- Pushes and pulls a crank of a toy claw from its slider; one on each side, as mirror images, so 100,000 a year.
- Datum: the slider's pin at (0, 0). The crank's pin is at (39, 0).
- Slider end: the link must grip a 2.0 mm shank, knurled to 2.1 mm across the crests, with a collar pushed on above it.
- Crank end: the link turns freely on a journal 2.6 mm across and 2.2 mm long, between the pin's head and a washer.
- Load: up to 19 N along the line between the pins when pushing, less when pulling. It swings about 9°.
- Adjoining flat parts are 2 mm basswood plywood. Used indoors, with occasional drips.

Two holes of different size do the work: 1.9 mm to grip the shank, 2.8 mm to turn on the journal. The link's own 2 mm thickness leaves 0.2 mm of end play there, or 0.1 mm where the sheet is 0.1 mm over. Laser cutting makes both holes and the outline in one job, and a flat link turned over serves the other side.

The strip is 5.7 mm wide, which leaves 1.45 mm of wood on each side of the larger hole. The ends run 2.8 mm past the pins, with 2 mm corner radii.

The link is bowed, 6.4 mm off the line between its pins. That costs bending: 19 × 6.4 / 10.8 mm³ = 11.3 MPa, plus 1.7 MPa of direct compression. A straight strip would carry only the latter.

The part in build123d (millimetres):

```python
"""Arc link."""

import math
from build123d import *

SHEET = 2  # basswood plywood, sanded to this or up to 0.1 over
PIN_D = 2
JOURNAL_D = 2.6
RUN_HOLE_D = JOURNAL_D + 0.2
GRIP_HOLE_D = PIN_D - 0.1  # in wood and collar, 0.2 tight on the crests of the knurl
LINK_W, LINK_END, LINK_R = 5.7, 2.8, 2
ARC_CHORD, ARC_R = 39, 33

half_angle = math.degrees(math.asin(ARC_CHORD / 2 / ARC_R) + LINK_END / ARC_R)
centre = (ARC_CHORD / 2, -math.sqrt(ARC_R**2 - (ARC_CHORD / 2) ** 2))
with BuildPart() as link:
    with BuildSketch() as plan:
        with BuildLine():
            outer = CenterArc(centre, ARC_R + LINK_W / 2, 90 - half_angle, 2 * half_angle)
            inner = CenterArc(centre, ARC_R - LINK_W / 2, 90 - half_angle, 2 * half_angle)
            Line(outer @ 0, inner @ 0)
            Line(outer @ 1, inner @ 1)
        make_face()
        fillet(plan.vertices(), LINK_R)
    extrude(amount=SHEET)
    Hole(GRIP_HOLE_D / 2)  # at the slider
    with Locations((ARC_CHORD, 0)):
        Hole(RUN_HOLE_D / 2)

result = link.part
```
